- One of four legs that hold a light robot's frame above a hired table, which may not be drilled or marked with fixings.
- Heights are from the table. A rail, 10 mm square, passes the leg's front or rear face with its centre at 190 mm.
- A cross member, also 10 mm square, passes the adjoining outer face with its centre at 180 mm.
- Both are bolted to the leg with M3. In a hard stop an arm comes down to about 207 mm, right over one of the legs.
- Load: a quarter of 1.1 kg at rest. In a hard stop, up to 260 N may come down at one end of the frame.
- Yearly need: four.

Even if one leg took all 260 N, a 10 × 10 × 1 mm tube with a 3.2 mm hole through two walls has 29.6 mm² left, which gives 9 MPa. Rail and cross member load the leg from the side, 10 mm off its middle, and that bending adds 36 MPa at the hole. The sum is 45 MPa, and the tube's 6063-T6 bears 170 before it yields. Strength doesn't decide. The flat faces do, because rail and cross member bolt straight against them without brackets.

The leg is 6063 tube sawn to 193 mm. In its rubber cap it stands 195 mm high, flush with the rail's top. It has one hole 190 mm above the table and one at 180 mm, which is 188 and 178 mm from the sawn foot, turned a quarter from each other, so each bolt crosses its own pair of walls and they pass 10 mm apart. The upper hole leaves 3.4 mm to the tube's end. Nothing is fixed to the table, but a bare sawn end would mark it: its edge scratches when the frame shifts, and 260 N on its 36 mm² is 7 MPa, enough to dent soft wood. So each foot is deburred and wears a push-on cap of non-marking rubber for 10 mm square tube, with 1 mm walls and a 2 mm floor. The floor spreads the 260 N over about 130 mm², which is 2 MPa, and soft wood bears that. The tube is 2 mm shorter to make room for it, so rail and cross member keep their heights. All four are alike and come from one drilling jig.

The model, in FreeCAD:

```python
"""Leg, lying along X: X is the height above the table, and the foot stands on the floor of a rubber cap."""

import FreeCAD as App
import Part
from FreeCAD import Vector

M3_CLEAR = 3.2
TUBE, WALL = 10, 1
FRAME_HEIGHT = 195
RAIL_Z = FRAME_HEIGHT - TUBE / 2
CROSS_Z = RAIL_Z - TUBE
CAP_FLOOR = 2  # of the push-on rubber cap, between the deburred foot and the table
LEG = dict(start=CAP_FLOOR, end=FRAME_HEIGHT, across=(RAIL_Z,), down=(CROSS_Z,))


def drilled_tube(start, end, across=(), down=()):
    """Square tube along X, with M3 holes across it (along Y) and down it (along Z)."""
    length = end - start
    bore = TUBE - 2 * WALL
    tube = Part.makeBox(length, TUBE, TUBE, Vector(start, -TUBE / 2, -TUBE / 2))
    tube = tube.cut(Part.makeBox(length, bore, bore, Vector(start, -bore / 2, -bore / 2)))
    for x in across:
        tube = tube.cut(Part.makeCylinder(M3_CLEAR / 2, 2 * TUBE, Vector(x, -TUBE, 0), Vector(0, 1, 0)))
    for x in down:
        tube = tube.cut(Part.makeCylinder(M3_CLEAR / 2, 2 * TUBE, Vector(x, 0, -TUBE)))
    return tube


result = drilled_tube(**LEG)
Part.show(result)
```
